The take-up spool of a 35 mm camera winds up 1.6 m of film, 35 mm wide and 0.14 mm thick, in a chamber that takes a roll of 10.5 mm radius.

It sits on a 2.95 mm shaft that makes one turn for each 38 mm of film, anticlockwise as seen from above. Friction drives it: a clip 6 mm across bears on the lower end and a wave washer of 7 mm on the upper, with 40.9 mm between them for the spool. It must always take up all the film it is given, and slip when the roll has grown. The film's middle is 20.9 mm above the lower end, and its two rows of perforations are 28.2 mm apart. The user pushes the leader in by hand, and it must not pull out. No bright surfaces beside the film, please. We build 17,000 cameras a year, with one spool each.

Two limits fix the core. One turn must take up at least 38 mm, so it can't be below 38/π = 12.1 mm. The film's edge area is 1,600 x 0.14 = 224 mm², and in a roll of 10.5 mm radius that leaves room for a core of 12.5 mm at most. I choose 12.3 mm.

Flanges of 20.4 mm, 35.6 mm apart, guide the film with 0.6 mm to spare; only the last turns stand slightly above them. Hubs of 7 mm at both ends give clip and washer their friction faces. The bore is 3 mm.

The leader goes into a slit 0.8 mm wide and 2.45 mm deep in the core. The slit runs through the flanges too, so a saw can pass from end to end. A hole for a 1 mm pin, 45 degrees from the slit and level with the lower perforations, lets the pin hook the film.

The pin must not spoil the roll. It is 4 mm long, and all turns but the first lie over it. If it stood 0.7 mm out of a round core, the full roll, 10.45 mm in radius, would swell there by 0.7 - 0.14 = 0.56 mm to 11.0 mm, which is 0.5 mm too much for the chamber. So the core has a flat 0.6 mm deep at the pin, from flange to flange, and the hole ends 4 mm below the 12.3 mm circle, so that the pin's tip is level with that circle. The pin stands 0.6 mm out of the flat to hook the film, and the point of its hole stays 0.35 mm short of the bore. One turn still takes up 38.5 mm.

The spool is turned from aluminium 6061, slit, milled flat at the pin, and anodised black.

CAD program (CadQuery, mm):

```python
"""Spool. The leader goes into its slit, and a perforation over its pin.

The spool's lower end is at z = 19.1, and the film's middle at z = 40."""

import cadquery as cq

AXIS = 40
PERFORATIONS = 28.2
SHAFT = 3


def steps(bore, start, *rest):
    """The section of a stepped shaft: each step is (diameter, height at which it ends)."""
    section = [(bore / 2, start)]
    for d, end in rest:
        section += [(d / 2, section[-1][1]), (d / 2, end)]
    return section + [(bore / 2, section[-1][1])]


def seat(r, angle, z, d, depth):
    """A hole reamed for a dowel pin to be pressed into."""
    d -= 0.01
    return (
        cq.Workplane("XZ", origin=(r, 0, z))
        .polyline([(0.1, 0), (0.1, d / 2), (-depth, d / 2), (-depth - 0.3 * d, 0)])
        .close()
        .revolve(360, (0, 0), (1, 0))
        .rotate((0, 0, 0), (0, 0, 1), angle)
    )


SPROCKET_ROWS = (AXIS - PERFORATIONS / 2, AXIS + PERFORATIONS / 2)
SPOOL_D, SPOOL_CORE, SPOOL_ENDS, FILM_SLIT = 20.4, 12.3, (19.1, 60), (0.8, -3.7)
FACES = (22.2, 57.8)  # the flanges' inner faces
SPOOL_PIN, PIN_LENGTH, PIN_FLAT = 225, 4, 0.6  # the pin's tip is level with the core's circle, and stands out of a flat

spool = (
    cq.Workplane("XZ")
    .polyline(
        steps(SHAFT, SPOOL_ENDS[0], (7, 21), (SPOOL_D, FACES[0]), (SPOOL_CORE, FACES[1]), (SPOOL_D, 59), (7, SPOOL_ENDS[1]))
    )
    .close()
    .revolve(360, (0, 0), (0, 1))
)
slit = cq.Workplane("XY", origin=(0, -SPOOL_D, SPOOL_ENDS[0])).box(
    FILM_SLIT[0], SPOOL_D + FILM_SLIT[1], SPOOL_ENDS[1] - SPOOL_ENDS[0], centered=(True, False, False)
)

flat = (
    cq.Workplane("XY", origin=(SPOOL_CORE / 2 - PIN_FLAT, 0, FACES[0]))
    .box(2, SPOOL_CORE, FACES[1] - FACES[0], centered=(False, True, False))
    .rotate((0, 0, 0), (0, 0, 1), SPOOL_PIN)
)

result = spool.cut(slit).cut(flat).cut(seat(SPOOL_CORE / 2, SPOOL_PIN, SPROCKET_ROWS[0], 1, PIN_LENGTH))
```
